A palletizing arm stands on a column of S235 square tube, 152.4 mm outside with 6.35 mm walls and 12.7 mm corner radii, and this part joins the column's lower end to the station's pedestal. Four M12 screws come up through the pedestal on a 190 mm square centred on the column's axis; together they carry 115 kg and a tilting moment of 1150 N m in any direction. A fitter must be able to reach up through the part by hand to plug in the supply cable, a cover leaves a 260 mm square free round the axis, and 120 are needed a year.

The joint has to take tilt over a corner, where one screw pulls 1150 / 0.269 = 4.3 kN. A flat plate welded to the tube does this without ribs, so I cut it by laser from 12.7 mm S235, which welds readily to the column.

The four holes are tapped M12 right through. The screws come from below, and nuts on top would have to be held inside the cover. The plate gives 12.7 mm of thread, a little over one diameter.

At 232 mm square it leaves 21 mm from each screw's centre to the edges and stays inside the cover. The corner screw stands 32 mm off the column's rounded corner, so the plate bends with 4.3 × 32 = 137 N m over about 64 mm of width: 80 MPa, a third of the 235 MPa yield.

A 110 mm hole in the middle lets a hand and the plug through. The outer corners have a 15 mm radius.

The model, in CadQuery:

```python
"""Column foot."""

import cadquery as cq


def corners(x, y):
    return [(x, y), (-x, y), (-x, -y), (x, -y)]


PLATE_T = 12.7
COLUMN_FOOT, COLUMN_WAY, ANCHOR_PITCH, ANCHOR = 232, 110, 190, 12
ANCHOR_POINTS = corners(ANCHOR_PITCH / 2, ANCHOR_PITCH / 2)


foot = (
    cq.Workplane("XY")
    .rect(COLUMN_FOOT, COLUMN_FOOT)
    .extrude(PLATE_T)
    .edges("|Z")
    .fillet(15)
)

# Holes along z, right through the piece.
foot = foot.cut(cq.Workplane("XY").circle(COLUMN_WAY / 2).extrude(PLATE_T))
foot = foot.cut(
    cq.Workplane("XY").pushPoints(ANCHOR_POINTS).circle(ANCHOR / 2).extrude(PLATE_T)
)

result = foot
```
